- Upright bar of a robot's lifting tray. Four such supports carry a tote and rise between a rack's fingers.
- Datum: tray centre and the tray's underside; mm.
- Tray floor: aluminium sheet, 4.76 thick, ending at ±238 at this place, with slots 20.2 x 4.96 at -165, 0 and 165.
- The tote must lie at height 84.
- The nearest rack finger, 50 deep, passes 17 from the support's middle plane.
- Tote: 40 kg. If its base is uneven, two supports carry it all, 196 N each.
- Totes slide lengthways on and off.
- Two of this kind per robot, 2,000 a year.

The rib has to be thin, tall and straight, so it is a flat laser-cut blank on edge. It uses the tray's own 4.76 mm sheet, in 5052, which welds to the floor. That leaves 14.6 mm to the nearest finger.

Three tabs drop into the floor's slots and hold the rib upright for welding. They stop 1 mm short of the underside.

It is 430 mm long and ends 23 mm short of the floor's edge at each end. Four windows, 72 x 51 mm, take out weight where little stress runs. The strip left above them is 15 mm deep. With 196 N over the middle of a window, its bending stress is about 196 x 72 / 8 / (4.76 x 15² / 6) = 10 MPa. The windows' corners are rounded to 6 mm.

The top corners are cut back by 2 mm, so a tote that slides on lengthways doesn't catch.

The model, in OpenSCAD:

```openscad
/* Outer rib, drawn lying flat: x runs lengthways from the tray's centre, y is the height over the tray's underside,
   and z = 0 is the rib's middle plane, which stands 126 mm to the side of the tray's centre. */

$fn = 96;

PLATE = 4.76;
TAB = 20;
TRAY_X = 215;
RIB_H = 84;
RIB_WINDOW_Z = [18, 69];
RIB_TABS = [-165, 0, 165];
OUTER_WINDOWS = [4, 102, 72];  // count, pitch, length
WINDOW_R = 6;
eps = 0.01;

points = [
    [-TRAY_X, PLATE], [TRAY_X, PLATE],
    [TRAY_X, RIB_H - 2], [TRAY_X - 2, RIB_H],
    [2 - TRAY_X, RIB_H], [-TRAY_X, RIB_H - 2]
];

// A rectangle from u0 to u1 and v0 to v1, with corners of radius r.
module patch(u0, u1, v0, v1, r = 0) {
    translate([u0 + r, v0 + r])
        offset(r = r)
            square([u1 - u0 - 2 * r, v1 - v0 - 2 * r]);
}

module windows() {
    count = OUTER_WINDOWS[0];
    pitch = OUTER_WINDOWS[1];
    length = OUTER_WINDOWS[2];
    for (i = [0 : count - 1]) {
        x = (i - (count - 1) / 2) * pitch;
        patch(x - length / 2, x + length / 2, RIB_WINDOW_Z[0], RIB_WINDOW_Z[1], WINDOW_R);
    }
}

linear_extrude(height = PLATE, center = true)
    difference() {
        union() {
            polygon(points);
            for (x = RIB_TABS)
                patch(x - TAB / 2, x + TAB / 2, 1, PLATE + eps);
        }
        windows();
    }
```
